Front left arm of a folding quadcopter. Distances run from the hinge axis, heights from the hull boss on which the arm rests.

- Hinge pin: 3 mm steel. Within 11 mm of it, the room is 0 to 8.3 mm high, except under the cam.
- Swing: 116°, anticlockwise from above. Hull edges 4.5 mm beside the axis stop it.
- A sprung 8 mm face cam presses down round the pin with 18 to 25 N. Its two opposite lobes, 1.05 mm high, have 57° flats and 30° ramps, centred at mid-swing. The arm must snap to both ends.
- Motor: at 79 mm, face at 2.3 mm, three M2 screws on a 12 mm circle. Its 19 mm bell turns 3.5 mm above the face.
- Inside: a 46 × 7 mm antenna, five wires and a coaxial lead up to 0.8 mm thick, which pass the pin into the hull. A forward lamp, 8.6 × 4.5 mm, at 41.5 mm.
- A bottom cover screws on at 24, 57 and 72.7 mm, at height -2.1 mm. It carries the folding landing leg under the motor, and passes the leg's load up into the arm at height -3.5 mm.
- Loads: 1.9 N thrust; 17 N landing at 84.6 mm.

Landing sets the section, and the wires ask for a hollow. I mould a channel in 30% glass-filled nylon, open below, with 1.2 mm walls and 0.7° of draft, so the core pulls straight out.

The root is 9 mm wide, to meet the hull's edges, and 8 mm deep, to pass the opening. Its roof is thickened to 1.9 mm. There, 17 N × 73 mm on about 34 mm³ gives 36 MPa, well under the material's strength. Beyond the opening the beam drops 4.7 mm and becomes 13.3 mm deep.

The pin runs in a 3.06 mm bore through a central boss, and the wires pass round it in the barrel. A keel and two webs tie the boss to the beam and barrel. On top are two lobes with 10° flats and 30° ramps. At each stop they are still 6° up the cam's ramps, so the spring keeps pressing the arm home.

The motor sits on a 1.8 mm web in a 20.6 mm pod, cut away round the bell. The lamp's window leans 3.5° where the mould's halves meet.

The model, in FreeCAD:

```python
"""Front left arm. Its origin is on the hinge axis, level with the beam's underside, which is 4.7 mm below the hull boss; x runs to the motor."""

import math
import FreeCAD as App
import Part
from FreeCAD import Vector

DRAFT = 0.7
SHUT_OFF = 3.5  # degrees that a notch's edges lean where the mould's halves shut on each other
BOSS_D = 3.6
PILOT_D = 1.35
ARM_LENGTH, ARM_ROOT, ARM_RAMP, ARM_RISE = 79, 4.7, (11, 15.5), (17, 20)
ARM_TONGUE, ARM_LAMP, ARM_SCREWS = 15, 41.5, (24, 57)
ARM_WIDTH, ARM_DEPTH, ROOT_DEPTH, ARM_WALL, ARM_CHAMFER = 9, 13.3, 8, 1.2, 0.9
BARREL_D, POD_D, POD_HEIGHT, MOTOR_SEAT_Z = 10.4, 20.6, 9.7, 7
POD_WEB, POD_SCREW = 1.8, 6.3
ARM_LAMP_SIZE = (8.6, 4.5)
ARM_LAMP_CORNER = 1
COVER_WALL = 1.2
COVER_SEAT_Z = 1.4
HINGE_BORE = 3.06
ARM_BOSS_D, KEEL_END, BOSS_WEBS = 5.4, 15, (48, 105)
CAM_D = 8
CAM_LOBE = 1.05
CAM_RAMP, ARM_CREST = 30, 5  # degrees of a lobe's ramp, and half those of the flat on the arm's lobe
LEG_POST = (3.8, 3.3)
MOTOR_PCD = 12
Z_AXIS = Vector(0, 0, 1)

motor, radius, top = (ARM_LENGTH, 0), POD_D / 2, ARM_ROOT + ROOT_DEPTH


def both(half):
    """Points or a half outline, with the mirror image across x = 0."""
    return [*half, *((-x, *rest) for x, *rest in reversed(half) if x)]


def rect(x0, x1, y0, y1):
    return [(x1, y0), (x1, y1), (x0, y1), (x0, y0)]


def polar(radius, angle, at=(0, 0)):
    return at[0] + radius * math.cos(math.radians(angle)), at[1] + radius * math.sin(math.radians(angle))


def polygon(points):
    return Part.makePolygon([*points, points[0]])


def outline(corners):
    """A face in the XZ plane through corners (x, z) or (x, z, radius)."""
    points = [Vector(c[0], 0, c[1]) for c in corners]
    bends = []
    for k, corner in enumerate(corners):
        tip = points[k]
        if len(corner) < 3:
            bends.append([tip])
            continue
        into = (tip - points[k - 1]).normalize()
        out = (points[(k + 1) % len(points)] - tip).normalize()
        turn = into.getAngle(out)
        reach = corner[2] * math.tan(turn / 2)
        middle = tip + (out - into).normalize() * (corner[2] / math.cos(turn / 2) - corner[2])
        bends.append([tip - into * reach, middle, tip + out * reach])
    edges = []
    for bend, following in zip(bends, bends[1:] + bends[:1]):
        if len(bend) == 3:
            edges.append(Part.Arc(*bend).toShape())
        edges.append(Part.LineSegment(bend[-1], following[0]).toShape())
    return Part.Face(Part.Wire(edges))


def inset(corners, distance):
    """Counterclockwise corners (x, y), with the sides moved inward by distance."""
    points = [Vector(x, y, 0) for x, y in corners]
    moved = []
    for k, point in enumerate(points):
        into = (point - points[k - 1]).normalize()
        out = (points[(k + 1) % len(points)] - point).normalize()
        tip = point + Z_AXIS.cross(into + out) * (distance / (1 + into.dot(out)))
        moved.append((tip.x, tip.y))
    return moved


def lofted(sections):
    """A flat-sided solid through sections, which are lists of as many points each."""
    faces = [Part.Face(polygon(sections[0])), Part.Face(polygon(sections[-1]))]
    for a, b in zip(sections, sections[1:]):
        for k in range(len(a)):
            faces.append(Part.Face(polygon([a[k - 1], a[k], b[k], b[k - 1]])))
    solid = Part.Solid(Part.Shell(faces))
    if solid.Volume < 0:
        solid.reverse()
    return solid


def pad(corners, start, end, draft):
    """An extrusion of the outline from start to end, narrowing by its draft; a negative draft widens it."""
    lean = abs(end - start) * math.tan(math.radians(draft))
    return lofted([[Vector(x, y, start) for x, y in corners], [Vector(x, y, end) for x, y in inset(corners, lean)]])


def turned(profile, at=(0, 0), seam=0):
    """A revolve of (radius, height) corners about the vertical through at; seam is the angle at which it starts."""
    solid = outline(profile).revolve(Vector(0, 0, 0), Z_AXIS, 360)
    return solid.transformed(App.Placement(Vector(*at, 0), App.Rotation(Z_AXIS, seam)).toMatrix())


def post(at, d, tip, root, draft=DRAFT, seam=0):
    """A round boss or core that is d across at its tip and grows toward its root."""
    return turned([(0, tip), (d / 2, tip), (d / 2 + abs(root - tip) * math.tan(math.radians(draft)), root), (0, root)], at, seam)


def rod(at, d, start, end, seam=0):
    return post(at, d, start, end, 0, seam)


def bore(at, d, mouth, floor, lead=0.3, draft=0):
    """A hole with a lead-in chamfer at its mouth; with draft, it is d across at half its depth."""
    taper = abs(floor - mouth) / 2 * math.tan(math.radians(draft))
    return turned([(0, mouth), (d / 2 + taper + lead, mouth), (d / 2 + taper, mouth + math.copysign(lead, floor - mouth)), (d / 2 - taper, floor), (0, floor)], at)


def pilot(at, mouth, floor):
    """The cored hole for a tapping screw."""
    return bore(at, PILOT_D, mouth, floor, 0.2, 0.55)


def leaning(height):
    """How far the edge of a shut-off leans over its height."""
    return height * math.tan(math.radians(SHUT_OFF))


def arm_profile(corners, reach=60):
    """An outline in (x, z), drawn right across an arm."""
    return outline(corners).translated(Vector(0, -reach, 0)).extrude(Vector(0, 2 * reach, 0))


def arm_beam(wall=0):
    """The chamfered beam, which rises from the root's height to its full depth; with wall, the channel inside it."""
    def half(z):
        return ARM_WIDTH / 2 - wall - (z - ARM_ROOT) * math.tan(math.radians(DRAFT))

    chamfer, sections = ARM_CHAMFER - 0.5 * wall, []
    for x, height in ((2 * wall, top), (ARM_RISE[0] + 0.4 * wall, top), (ARM_RISE[1] + 0.4 * wall, ARM_DEPTH), (ARM_LENGTH - 4, ARM_DEPTH)):
        roof = height - wall
        corners = both([(half(-2), -2), (half(roof - chamfer), roof - chamfer), (half(roof) - 0.8 * chamfer, roof)])
        sections.append([Vector(x, y, z) for y, z in corners])
    return lofted(sections)


def under_arm():
    """All that lies under the arm's stepped underside."""
    return arm_profile([(-60, ARM_ROOT), (ARM_RAMP[0], ARM_ROOT), (ARM_RAMP[1], 0), (160, 0), (160, -60), (-60, -60)])


def arm_room():
    """The channel, the barrel's room and the room under the motor's seat."""
    wall, web = ARM_WALL, MOTOR_SEAT_Z - POD_WEB
    room = arm_beam(wall).cut(turned([(0, 0), (radius + wall - 0.3, -3), (radius + wall - 0.1, POD_HEIGHT - 0.6 * wall), (radius + 2.6 + wall, ARM_DEPTH + 0.5), (0, ARM_DEPTH + 0.5)], motor))
    return room.fuse([
        post(motor, POD_D - 2 * wall - 0.15, web, -2, seam=180),
        pad(rect(ARM_LENGTH - radius - 3, ARM_LENGTH - radius + 3, -ARM_WIDTH / 2 + wall + 0.1, ARM_WIDTH / 2 - wall - 0.1), web, -2, -DRAFT),
        post((0, 0), BARREL_D - 2 * wall, top - 1.4 * wall, -2),
    ]).removeSplitter()


def lamp_pane(foot):
    """The outline of an arm lamp's window from its foot up."""
    width, height = ARM_LAMP_SIZE
    return both([(width / 2 + leaning(height / 2 - foot), foot), (width / 2 - leaning(height / 2), height, ARM_LAMP_CORNER)])


def arm_notches():
    """The wires' ways out of the pod and out of the barrel, and the lamp's window."""
    pod, (width, height) = ARM_LENGTH - radius, ARM_LAMP_SIZE
    window = outline(lamp_pane(-1)).extrude(Vector(0, -ARM_WIDTH, 0))
    window = window.common(pad(rect(-width, width, -ARM_WIDTH / 2 - 1.7, -ARM_WIDTH / 2 + 1.7), height + 1, -2, -SHUT_OFF))
    barrel = pad([(-1, 0), polar(9, 121), polar(12, 180), polar(9, -106)], top - 2, 0, -SHUT_OFF)
    barrel = barrel.cut(post((0, 0), ARM_BOSS_D + 0.6, top, -1))
    return [pad(rect(pod - 2, pod + 1.7, -1.8, 1.8), POD_HEIGHT - 0.8, -1, -SHUT_OFF), barrel, window.translated(Vector(ARM_LAMP, 0, 0))]


def cover_screws():
    """Two screws in the beam, and one in the pod, which takes the pull of the leg."""
    return *ARM_SCREWS, ARM_LENGTH - POD_SCREW


def cam_lobes(crest, start, end):
    """Two opposite lobes with helical ramps; crest is half the angle of their flat tops."""
    def wedge(half, z):
        return polygon([Vector(*polar(r, angle), z) for r, angle in ((1, -half), (12, -half), (12, half), (1, half))])

    lobe = Part.makeLoft([wedge(crest + CAM_RAMP, start), wedge(crest, end)], True, True)
    lobe = lobe.common(rod((0, 0), CAM_D - 0.2, start, end, seam=90))
    return [lobe, lobe.rotated(Vector(0, 0, 0), Z_AXIS, 180)]


def tongue_slot(width):
    """The tongue's rounded outline at the top of the arm, from just outside the barrel."""
    start, end, r = BARREL_D / 2 + 0.5, ARM_TONGUE - 2.2, width / 2
    arc = Part.Arc(Vector(end, -r, top), Vector(end + r, 0, top), Vector(end, r, top)).toShape()
    sides = Part.makePolygon([Vector(end, r, top), Vector(start, r, top), Vector(start, -r, top), Vector(end, -r, top)])
    return Part.Face(Part.Wire([arc, *sides.Edges]))


shell = arm_beam().fuse([post((0, 0), BARREL_D - 0.2, top, ARM_ROOT - 1), post(motor, POD_D - 0.2, POD_HEIGHT, -1, seam=180)]).removeSplitter()
shell = shell.cut(turned([(0, MOTOR_SEAT_Z), (radius - 1.1, MOTOR_SEAT_Z), (radius - 1.05, POD_HEIGHT), (radius - 0.2, POD_HEIGHT), (radius + 2.5, ARM_DEPTH + 0.5), (0, ARM_DEPTH + 0.5)], motor))
shell = shell.cut(arm_room()).removeSplitter()

# Pivot boss with the detent's lobes. A keel ties it to the beam's roof, and two webs to the barrel
shell = shell.fuse([post((0, 0), ARM_BOSS_D, ARM_ROOT, top - 0.5), *cam_lobes(ARM_CREST, top, top + CAM_LOBE)]).removeSplitter()
edge = ARM_ROOT + 0.4
keel = pad(rect(2, KEEL_END, -0.7, 0.7), edge, top - 1, -DRAFT).common(arm_profile([(0, edge), (3.2, edge), (KEEL_END, top - 1.8), (0, top)]))
shell = shell.fuse(keel).removeSplitter()
web = pad(rect(2, BARREL_D / 2 - 0.4, -0.6, 0.6), edge, top - 1, -DRAFT)
shell = shell.fuse([web.rotated(Vector(0, 0, 0), Z_AXIS, angle) for angle in BOSS_WEBS]).removeSplitter()

# Screw bosses, ribs that the cover rests on, and two posts that take the leg's load
bosses = list(zip(cover_screws(), (ARM_DEPTH, ARM_DEPTH, MOTOR_SEAT_Z), (ARM_WALL + 0.2, ARM_WALL + 0.2, 0)))
shell = shell.fuse([post((x, 0), BOSS_D - 0.2, COVER_SEAT_Z + COVER_WALL, roof - 0.5) for x, roof, _ in bosses]).removeSplitter()
rib = pad(rect(radius - 2.8, radius - 0.6, -0.5, 0.5), COVER_WALL, MOTOR_SEAT_Z - 0.5, -DRAFT)
shell = shell.fuse([rib.rotated(Vector(0, 0, 0), Z_AXIS, angle).translated(Vector(*motor, 0)) for angle in (-100, 100)]).removeSplitter()
shell = shell.fuse([post((ARM_LENGTH + LEG_POST[0], side * LEG_POST[1]), 1.7, COVER_WALL, MOTOR_SEAT_Z - 0.5) for side in (1, -1)]).removeSplitter()
shell = shell.cut([pilot((x, 0), COVER_SEAT_Z + COVER_WALL, roof - skin) for x, roof, skin in bosses])
shell = shell.cut(bore((0, 0), HINGE_BORE, ARM_ROOT, top + 2))

# Motor seat: a hole for the shaft's end and three for M2 screws
shell = shell.cut([rod(motor, 5.5, 0, 12), *(rod(polar(MOTOR_PCD / 2, angle, motor), 2.2, 0, 12) for angle in (0, 120, 240))])
shell = shell.cut(arm_notches()).removeSplitter()

# Tongue with a dome. A groove outlines it, and the roof is thicker under it, since a slot would weaken the root at its stop
half_width = ARM_WIDTH / 2 - ARM_WALL + 0.2
shell = shell.fuse(Part.makeBox(ARM_TONGUE - 1, 2 * half_width, 1.2, Vector(2, -half_width, top - 1.9))).removeSplitter()
for land, depth in ((0, 0.15), (3.2, 0.5)):
    groove = tongue_slot(4.4).extrude(Vector(0, 0, -depth))
    if land:
        groove = groove.cut(tongue_slot(land).extrude(Vector(0, 0, -depth)))
    shell = shell.cut(groove).removeSplitter()
dome = turned([(0, top - 0.3), (1.2, top - 0.3), (1.2, top - 0.15), (0.6, top + 0.15, 1), (0, top + 0.15)], (ARM_TONGUE - 2.2, 0))
shell = shell.fuse(dome).removeSplitter()
shell = shell.cut(under_arm()).removeSplitter()

result = shell
Part.show(result)
```
